A charging station for drone batteries has its display and four keys on the sloping front of a sheet-steel hood, and this part frames and holds them there. Under the hood is a 230 V charger. The slope is 224 mm wide and 84 long, at 58 degrees from level, and meets the upright front at a bend 42 mm below its centre, with a ventilation grille starting 31 mm under that bend; from the slope's centre there are holes for 2.2 x 6.5 mm tapping screws 96 mm to each side and 22 up and down, and a slot for leads, 20 mm high, from 42 left to 64 right. The display has an 82 x 54 mm flange, 2.8 mm thick, and a 73.6 x 45.6 mm face, the silicone keypad is 46 x 42 mm and 2.8 thick, with 9 mm keys 15 mm to each side of its centre and 13 above and below, and 100 are needed a year, for use in rain.

At 100 a year a frame with pockets, windows and a lip is a print in PA12, not a mould.

The body is 220 x 78 x 8 mm. From behind, two pockets 3 mm deep take the display's flange and the keypad, with 0.4 mm to spare, so the hood's sheet backs them both, but for the left key. The display sits 22 mm left of centre and the keys 56 mm right, each over the lead slot. The keys come through 9.6 mm holes in a cross. The left one is 41 mm right of the slope's centre, wholly over the slot, and a push on it can bow the keypad into the hood. The hood's designer is therefore asked to divide the slot in two, from 42 left to 30 right for the display's leads and from 50 to 64 right for the keypad's, which leaves 20 mm of sheet behind that key.

Screws enter from inside the hood into four blind 1.7 mm holes, 6.2 mm deep, so the face has no heads and no leaks through them.

The rest needs sealant: without it, water can pass the 0.3 mm gap round each key and the bare joint between body and hood, and reach the lead slot over the charger. So at assembly the fronts of both flanges are bedded in silicone sealant all round their edges, in the 0.2 mm of spare depth, and a 3 mm bead of it is laid between body and hood all round, outside the screws, which squeeze it flat. It is a neutral-cure grade, whose fumes don't corrode the electronics.

At the bottom a thin apron wraps over the hood's bend and 20 mm down its front. Water that runs off the panel then drips clear of the lower joint, and the apron still ends 11 mm above the grille. The front edges are chamfered by 1.5 mm.

CAD program (FreeCAD, mm):

```python
"""Bezel."""

import math
import FreeCAD as App
import Part
from FreeCAD import Vector

SQUARE = 20
STATION_D = 290
RAIL_Z = 66
FLOOR_Z = RAIL_Z + SQUARE / 2
SKIN_T = 1.2
CASE_H = 324
SLOPE = ((0, 252), (45, 324))
HOOD_LINE = [(SKIN_T / 2, FLOOR_Z + 1), (SKIN_T / 2, SLOPE[0][1]), (SLOPE[1][0], CASE_H - SKIN_T / 2), (STATION_D - SKIN_T / 2, CASE_H - SKIN_T / 2), (STATION_D - SKIN_T / 2, FLOOR_Z + 1)]
APRON_Z = 232  # the lower edge of the control panel
BEZEL_SIZE, SCREEN_SIZE, SCREEN_X, KEYS_X, BEZEL_SCREWS = (220, 78, 8), (74, 46), -22, 56, (96, 22)


def slab(size, z0, z1, r=0):
    """A box of this length and width, centred on the z axis."""
    box = Part.makeBox(size[0], size[1], z1 - z0, Vector(-size[0] / 2, -size[1] / 2, z0))
    if r:
        upright = [e for e in box.Edges if abs(e.Vertexes[0].Z - e.Vertexes[1].Z) > 0.01]
        box = box.makeFillet(r, upright)
    return box


def four(x, y):
    return [(i * x, j * y) for i in (1, -1) for j in (1, -1)]


SLOPE_ANGLE = math.degrees(math.atan2(HOOD_LINE[2][1] - HOOD_LINE[1][1], HOOD_LINE[2][0] - HOOD_LINE[1][0]))
DESK = App.Placement(
    Vector(0, (HOOD_LINE[1][0] + HOOD_LINE[2][0]) / 2, (HOOD_LINE[1][1] + HOOD_LINE[2][1]) / 2),
    App.Rotation(Vector(1, 0, 0), SLOPE_ANGLE),
) * App.Placement(Vector(0, 0, SKIN_T / 2), App.Rotation())  # the outside of the hood's slope
KEYS = [(15, 0), (-15, 0), (0, 13), (0, -13)]

# At assembly, silicone sealant goes round the fronts of both flanges, and between body and hood outside the screws
bezel = slab(BEZEL_SIZE[:2], 0, BEZEL_SIZE[2], 5)
bezel = bezel.makeChamfer(1.5, [e for e in bezel.Edges if e.CenterOfMass.z > BEZEL_SIZE[2] - 0.01])

knee, lip = SLOPE[0][1], 4 - BEZEL_SIZE[1] / 2
side = -BEZEL_SIZE[0] / 2
to_bezel = DESK.inverse()
points = [
    to_bezel.multVec(Vector(side, -2, APRON_Z)),
    to_bezel.multVec(Vector(side, -0.1, APRON_Z)),
    to_bezel.multVec(Vector(side, -0.1, knee + 0.5)),
    Vector(side, lip, 0.1),
    Vector(side, lip, 3),
    to_bezel.multVec(Vector(side, -2, knee + 2)),
]
apron = Part.Face(Part.makePolygon(points + points[:1])).extrude(Vector(BEZEL_SIZE[0], 0, 0))
bezel = bezel.fuse(apron).removeSplitter()

cuts = [slab((BEZEL_SIZE[0] - 14, BEZEL_SIZE[1] - 14), BEZEL_SIZE[2] - 0.6, BEZEL_SIZE[2], 3)]
cuts.append(slab(SCREEN_SIZE, 0, BEZEL_SIZE[2]).translated(Vector(SCREEN_X, 0, 0)))
cuts.append(slab((SCREEN_SIZE[0] + 8.4, SCREEN_SIZE[1] + 8.4), 0, 3).translated(Vector(SCREEN_X, 0, 0)))
cuts.append(slab((46.4, 42.4), 0, 3).translated(Vector(KEYS_X, 0, 0)))
for x, y in KEYS:
    cuts.append(Part.makeCylinder(9.6 / 2, BEZEL_SIZE[2], Vector(KEYS_X + x, y, 0)))
for x, y in four(*BEZEL_SCREWS):
    cuts.append(Part.makeCylinder(1.7 / 2, 6.2, Vector(x, y, 0)))
for tool in cuts:
    bezel = bezel.cut(tool)

result = bezel.removeSplitter()
Part.show(result)
```
